This is the right-hand one of two links that hang on a breaker's release plate and form the upper half of its closing knee; each bears up to 160 N from a spring pin, and 50,000 right-hand links are needed a year. From the hanging pivot, with x towards the knee, the knee is at (20, 0) and the 4 mm spring pin, which must sit tight, at (27.8, -1.6); both pivots are riveted pins with 3 mm tails, and a spring's coils pass 0.35 mm from the link's outer face. A 3.2 mm reset pin stands at (7.2, 13.6) with the breaker on and must be clear, but on a trip the pivot jumps so that the pin would come to (9.1, 6.6), and the link must then be struck and folded by it.

The spring passes so close that no rivet head may stand out. Both pivot holes are therefore 3.1 mm with a 4.5 mm countersink on the outer face, and the tails are riveted flush. The countersink is 0.7 mm deep, so 1.2 mm sheet leaves 0.5 mm of straight hole under it.

The spring pin's hole is 3.94 mm, a press fit on 4 mm. The tail around it is 8.2 mm high.

A lobe rises about 13 mm from the line of the pivots. With the breaker on, its slanted edge passes about 0.4 mm from the reset pin. When the pivot jumps, the pin's new place lies inside the lobe, so the link has to fold out of the way. The blow calls for more than mild steel: the link is stamped from S355, lobe and all.

The model, in FreeCAD:

```python
"""Upper link."""

import math

import FreeCAD as App
import Part
from FreeCAD import Vector

THIN = 1.2
EYE = 4.2
UPPER_L = 20
LINK_TAIL = Vector(27.8, -1.6, 0)
LINK_SINK = (4.5, 3.1)


def outline(*corners):
    """A face with rounded corners, each given as (x, y, radius)."""
    points = [Vector(x, y, 0) for x, y, r in corners]
    arcs = []
    for i, (x, y, r) in enumerate(corners):
        corner = points[i]
        back = (points[i - 1] - corner).normalize()
        ahead = (points[(i + 1) % len(points)] - corner).normalize()
        half = back.getAngle(ahead) / 2
        reach = r / math.tan(half)
        middle = corner + (back + ahead).normalize() * (r / math.sin(half) - r)
        arcs.append((corner + back * reach, middle, corner + ahead * reach))

    edges = []
    for i, arc in enumerate(arcs):
        edges.append(Part.Arc(*arc).toShape())
        edges.append(Part.makeLine(arc[2], arcs[(i + 1) % len(arcs)][0]))
    return Part.Face(Part.Wire(edges))


def drill(d, place):
    """A cylinder that goes right through the link."""
    return Part.makeCylinder(d / 2, 2 * THIN, place - Vector(0, 0, THIN))


side = 1

# The springs hook on its tail, beyond the knee. On a trip its lobe strikes the lever's reset pin, which folds the knee
# and keeps the contacts open even with the toggle held ON.
end = LINK_TAIL.x + EYE
profile = outline((-EYE, -EYE, 4), (UPPER_L, -EYE - 0.2, 10), (end, LINK_TAIL.y - 4.8, 4), (end, LINK_TAIL.y + 3.4, 4), (UPPER_L, 4.8, 8), (11.2, 13.2, 2),
                  (3.2, 9.65, 2), (1.8, EYE, 1), (-EYE, EYE, 4))
profile.translate(Vector(0, 0, -THIN / 2))
link = profile.extrude(Vector(0, 0, THIN))

link = link.cut(drill(3.94, LINK_TAIL))
for x in (0, UPPER_L):
    link = link.cut(drill(LINK_SINK[1], Vector(x, 0, 0)))
    # 45 degree countersink
    link = link.cut(Part.makeCone(LINK_SINK[0] / 2, LINK_SINK[0] / 2 - THIN, THIN, Vector(x, 0, side * THIN / 2), Vector(0, 0, -side)))

result = link
Part.show(result)
```
